Where a cleaning robot's brush shaft enters the sealed drive housing, one part has to centre the housing on its yoke, keep weather out and hold the bearing that fixes the brush endwise. All distances run outward from the yoke's back face. The yoke has a 38 mm pilot bore 4 mm deep and four M6 threads on a 56 mm circle. The housing has a 39 mm bore from 8 to 42 mm. The shaft has a 20 mm sealing land up to 29 mm, then a 15 mm journal for a 15 x 32 x 9 bearing. Belt pull loads that bearing with up to 400 N. The yearly need is 3,000.

Every working surface is round and on one axis, so this is a turned sleeve. Aluminium 6061-T6 carries 400 N easily and stands the weather without a coating.

Pilot and body are each 0.04 mm under their bores, so the sleeve lines up yoke and housing. The 72 mm flange is 6 mm thick and its screws are countersunk, which keeps them inside the 8 mm gap.

A 20 x 30 x 7 lip seal sits in the foot, where water arrives first. An O-ring groove 2 mm deep squeezes a 2.5 mm cord by a fifth against the housing. At the far end the bearing lies between a shoulder and a circlip; behind the circlip's groove 2.6 mm of wall remains.

CAD program (CadQuery, mm):

```python
"""Brush cartridge. A lip seal shuts its foot, and an O-ring seals it in the case; at its far end the bearing lies between a shoulder and a circlip.

Z runs outward along the shaft, and the yoke's back face lies at z = 14: take 14 off a height here to get the brief's distance."""

import math
import cadquery as cq

CLEAR = {3: 3.4, 4: 4.5, 5: 5.5, 6: 6.6}
SINK = {4: 8.96, 5: 11.2, 6: 13.44}  # ISO 10642
LEAD = 0.5
HUB_BORE = 39
HUB_Z = (22, 56)
GLAND_DEPTH = 2
GLAND_W = 3.3
CARTRIDGE_GLAND_Z = 28
YOKE_BACK_Z = 14
YOKE_PILOT_D = 38
YOKE_PILOT_L = 4
YOKE_PCD = 56
B6002 = (15, 32, 9)
CLIP_32 = (33.7, 1.2, 5.4, 3.2)
GROOVE_PLAY, SEAT_PLAY = 0.1, 0.02
CARTRIDGE_SEAT = B6002[1] + SEAT_PLAY  # H7: the outer rings stand still under their load, and slide in
BRUSH_SEAL = (20, 30, 7)
CARTRIDGE_BEARING_Z = 43
CARTRIDGE_CLIP_Z = CARTRIDGE_BEARING_Z + B6002[2]
PIVOT_BORE = 26
PIVOT_FLANGE_D = 72
PIVOT_FLANGE_T = 6
PIVOT_PLAY = 0.04


def ring_of(diameter, count=4, start=45):
    """Points evenly spaced on a bolt circle."""
    return [(diameter / 2 * math.cos(a), diameter / 2 * math.sin(a)) for a in (math.radians(start + 360 * k / count) for k in range(count))]


def turned(points):
    """A closed outline of (radius, z) points, revolved about Z."""
    return cq.Workplane("XZ").polyline(points).close().revolve(360, (0, 0, 0), (0, 1, 0))


def groove(clip, z, diameter):
    """Section of the groove for a circlip that lies from z up, in a bore or on a shaft of that diameter."""
    near = diameter / 2 + math.copysign(1, diameter - clip[0])
    return [(near, z), (clip[0] / 2, z), (clip[0] / 2, z + clip[1] + GROOVE_PLAY), (near, z + clip[1] + GROOVE_PLAY)]


def gland(diameter, z, way):
    """Section of an O-ring's groove from z up, which reaches outward (1) or inward (-1) from the diameter that the ring seals on."""
    near, floor = diameter / 2, diameter / 2 + way * GLAND_DEPTH
    return [(near, z), (floor, z), (floor, z + GLAND_W), (near, z + GLAND_W)]


SLEEVE_PILOT_D, SLEEVE_FOOT_Z, SLEEVE_FLANGE_Z = YOKE_PILOT_D - PIVOT_PLAY, YOKE_BACK_Z - YOKE_PILOT_L + LEAD, YOKE_BACK_Z + PIVOT_FLANGE_T


def flanged_sleeve(outside, inside):
    """A turned sleeve on the yoke's back: pilot, flange and four countersunk holes. outside and inside carry its section on"""
    pilot, rim, foot, top = SLEEVE_PILOT_D / 2, PIVOT_FLANGE_D / 2, SLEEVE_FOOT_Z, SLEEVE_FLANGE_Z
    return (
        turned([(pilot - LEAD, foot), (pilot, foot + LEAD), (pilot, YOKE_BACK_Z), (rim, YOKE_BACK_Z), (rim, top), *outside, *inside])
        .copyWorkplane(cq.Workplane("XY", origin=(0, 0, top)))
        .pushPoints(ring_of(YOKE_PCD))
        .cskHole(CLEAR[6], SINK[6], 90, PIVOT_FLANGE_T)
    )


r, seat, seal, bore = (HUB_BORE - PIVOT_PLAY) / 2, CARTRIDGE_SEAT / 2, BRUSH_SEAL[1] / 2, PIVOT_BORE / 2
foot, stop, floor, end = SLEEVE_FOOT_Z, SLEEVE_FOOT_Z + BRUSH_SEAL[2], CARTRIDGE_BEARING_Z, HUB_Z[1]
cartridge = (
    flanged_sleeve([(r, SLEEVE_FLANGE_Z), (r, end - 1), (r - 1, end)],
                   [(seat + LEAD, end), (seat, end - LEAD), (seat, floor), (bore, floor), (bore, stop), (seal, stop), (seal, foot + LEAD), (seal + LEAD, foot)])
    .cut(turned(groove(CLIP_32, CARTRIDGE_CLIP_Z, CARTRIDGE_SEAT)))
    .cut(turned(gland(HUB_BORE, CARTRIDGE_GLAND_Z, -1)))
)

result = cartridge
```
